Where a vacuum pump's filter housing is screwed to its cylinder, two air ports cross the joint and need one seal. Positions in mm from the exhaust port's centre: x sideways, z up.
- Ports: exhaust at (0, 0), suction at (0, 116). Both are 48 across, but in the housing the exhaust is six 14 mm holes within a circle of 47.
- Faces: milled flat. The cylinder's is about 102 × 229.
- Screws: four M8 at (±41, 0) and (±41, 178). Each passes a metal collar on the housing, 16 across and 1.6 high, and has to close the joint until the collars touch.
- The housing's aluminium floor is 6 thick and must not be bent by the seal.
- Suction is up to 80 kPa below atmosphere. Exhaust air is a little above it, at an estimated 170 °C.
- The seal hangs on the housing while that is put in place.
- 2,000 a year.

A full sheet over the joint would have about six times the area of this gasket. The four screws would have to squeeze all of it, and the housing's floor would bend. So I leave rubber only where it works: a ring 4.5 mm wide round each port and each collar, with ties of the same width between them.

The ties seal nothing. They keep the gasket in one piece, so that it hangs on the four collars during assembly and every ring lands in its place. The holes for the collars are 16.3 mm, which leaves 0.3 mm of play.

The cylinder's face is too narrow for the collars' rings. Over them the gasket is 107.3 mm wide, and the face is only 101 mm at the lower screws, so the rings stand 3 mm past its edge and just 1.4 mm of their 4.5 is squeezed there. No other outline of the gasket cures this, because the holes for the collars already end 1.4 mm from the face's edge. So I ask the cylinder's designer for a face 110 mm wide at all four screws, 9 mm more than the lower ones have now. The face must be widened before the parts are made. The gasket is drawn for that width, which bears the rings in full with over 1 mm to spare on each side.

The sheet is 2 mm thick. The collars stop it at 1.6 mm, a squeeze of 20%, and the screws then bear on metal and don't loosen as the rubber settles.

FKM stands the 170 °C exhaust, where EPDM would harden. The inner corners are rounded to 2 mm, and the outline is die-cut in one stroke.

CAD program (build123d, mm):

```python
"""Port gasket, drawn flat: y is the brief's z, and the origin lies 123 above the exhaust port's centre."""

from build123d import *

GASKET = 2
PAD_COLLAR, COLLAR_PLAY = 16, 0.3  # collars round the screws stand 1.6 high in the gasket, as its metal stop
PORT_BAND = 4.5  # the port gasket's rings and ties are narrow, so that the screws can squeeze it to the collars
BAND_Z = 205
SUCTION_Z = 198
EXHAUST_Z = 82
PORT_D = 48
PAD_SCREWS = [(side * 41, z) for side in (-1, 1) for z in (EXHAUST_Z, 260)]


def on(frame, points, z=0):
    return [frame * Pos(x, y, z) for x, y in points]


def turned(*points):
    with BuildPart() as solid:
        with BuildSketch(Plane.XZ):
            Polygon(*points, align=None)
        revolve(axis=Axis.Z)
    return solid.part


def tube(inside, outside, z0, z1):
    return turned((inside / 2, z0), (outside / 2, z0), (outside / 2, z1), (inside / 2, z1))


def put(solid, places, mode=Mode.ADD):
    add([place * solid for place in places], mode=mode)


def bore(places, d, depth):
    put(tube(0, d, -depth, 0), places, Mode.SUBTRACT)


HERE = Location()
FLOOR_SCREWS = [(x, z - BAND_Z) for x, z in PAD_SCREWS]

suction, exhaust = ports = [(0, SUCTION_Z - BAND_Z), (0, EXHAUST_Z - BAND_Z)]
holes = [(ports, PORT_D), (FLOOR_SCREWS, PAD_COLLAR + COLLAR_PLAY)]
with BuildPart() as sheet:
    with BuildSketch() as outline:
        for end in (exhaust, *FLOOR_SCREWS[1::2]):
            SlotCenterPoint((Vector(suction) + end) / 2, end, PORT_BAND)
        for places, d in holes:
            with Locations(places):
                Circle(d / 2 + PORT_BAND)
        fillet(outline.vertices(), 2)
    extrude(amount=GASKET)
    for places, d in holes:
        bore(on(HERE, places, GASKET), d, GASKET)

result = sheet.part
```
